- Guard over the spinning blades of a robotic mower; it moves up and down with them. It must let standing grass in from ahead and behind, and keep fingers out.
- Datum: its mounting plane on the blades' axis; down is negative.
- Motor cup above: four bosses for 2.9 mm screws on a 57 mm circle. A rubber bead, 2.5 mm thick at 33 mm radius, must be squeezed to 1.8 mm against this part.
- A 30 mm hub turns through the middle. Screw ends at 55 mm radius reach up to −3.5 mm.
- Blades sweep 160 mm, undersides at −12.8 mm.
- At the top height the housing's floor is 3.2 mm above the plane.
- The caster wheel swings past at 90 mm radius.
- Pushed against roots with up to 50 N; hit by stones.
- 60,000 a year, outdoors.

The guard must reach below the blades without shutting out the grass. I make it a shallow dish, 2.5 mm thick, 3.5 mm at its rim, and 87 mm in radius, whose rim ends at −17.8 mm, 5 mm under the blades. Their tips clear the rim by 3.5 mm.

The sides are closed. Ahead and behind, the rim is a comb of nineteen slots each, at most 3.9 mm wide and 9 mm apart. The slots open downward, so the core forms them without slides.

The slots are this narrow to keep a finger from reaching through. The blades pass 7 mm behind the comb's outer face, and ISO 13857 asks for at least 20 mm behind an 8 mm slot; behind one of up to 4 mm, 2 mm is enough. At 6° apart the slots leave teeth about 5 mm wide at their tips. Whether enough grass still comes in must be tried on a lawn.

Glass-filled polypropylene keeps the dish flat between its four screws, which the rubber bead needs for an even squeeze. A root pushing the rim with 50 N tips the shield with 0.9 N m, or about 16 N across screws 57 mm apart.

That root may also catch a single tooth of the comb, and push with the whole 50 N at its tip, 8.5 mm below the slots' upper ends. Between 8 mm slots, a tooth of 4.6 × 2.5 mm would see 50 × 8.5 / (4.6 × 2.5² / 6) = 89 MPa, and the material breaks at about 80 MPa. The narrow slots leave teeth 5.9 mm wide at the root, but at 2.5 mm thick these would still see 69 MPa. So I thicken the rim inward to 3.5 mm, which brings the stress down to 50 × 8.5 / (5.9 × 3.5² / 6) = 35 MPa.

The middle hole is 36 mm, 3 mm clear of the hub all round. A low ring on top comes within 1 mm of the housing's floor at the top height.

The model, in CadQuery:

```python
"""Shield. z = 0 is the ground at the top cutting height; the mounting plane is at SHIELD_Z, 62.8 mm above it."""

import cadquery as cq

THIN = 2.5  # small mouldings
SMALL_CLEAR = 3.2
FLOOR_Z = 66
CUT_Z = 50
SHIELD_Z = 62.8
SHIELD_R = 87
DISC_Z = 51
COLLAR_R = 49
SHIELD_SCREW_R = 28.5
GUARD_Z, COMB_GAP, COMB_PITCH, COMB_SLOTS = CUT_Z - 5, 3.6, 6, 19  # the shield's rim reaches under the blades; its slots stand so many degrees apart
RIM_T = 3.5  # thicker than the dish, so that one tooth of the comb bears a root's push
HUB_FLANGE_D = 30


def comb_slots():
    """Ahead of the blades and behind them the shield's rim is a comb, which passes grass; its slots, 3.9 mm wide at their mouths, keep fingertips off the blades."""
    bottom, top = GUARD_Z - 1, DISC_Z + 2.5
    slot = (
        cq.Workplane("XY", origin=(SHIELD_R - 1, 0, bottom))
        .rect(12 + 2 * 0.2, COMB_GAP + 2 * 0.2)
        .workplane(offset=top - bottom)
        .rect(12 - 2 * 0.3, COMB_GAP - 2 * 0.3)
        .loft(ruled=True, combine=False)
    )
    return cq.Compound.makeCompound([
        slot.rotate((0, 0, 0), (0, 0, 1), end + COMB_PITCH * (k - (COMB_SLOTS - 1) / 2)).val()
        for end in (0, 180)
        for k in range(COMB_SLOTS)
    ])


under = SHIELD_Z - THIN
shield = (
    cq.Workplane("XZ")
    .polyline([
        (HUB_FLANGE_D / 2 + 3, under),
        (SHIELD_R - 7, under),
        (SHIELD_R - RIM_T, DISC_Z + 3),
        (SHIELD_R - RIM_T + 0.2, GUARD_Z),
        (SHIELD_R + 0.2, GUARD_Z),
        (SHIELD_R, DISC_Z + 4.2),
        (SHIELD_R - 5.8, SHIELD_Z),
        (COLLAR_R + 7, SHIELD_Z),
        (COLLAR_R + 6.8, FLOOR_Z - 1),
        (COLLAR_R + 5.2, FLOOR_Z - 1),
        (COLLAR_R + 5, SHIELD_Z),
        (HUB_FLANGE_D / 2 + 3, SHIELD_Z),
    ])
    .close()
    .revolve(360, (0, 0, 0), (0, 1, 0))
    .cut(comb_slots())
    .copyWorkplane(cq.Workplane("XY", origin=(0, 0, SHIELD_Z)))
    .polarArray(SHIELD_SCREW_R, 0, 360, 4)
    .hole(SMALL_CLEAR)
)

result = shield
```
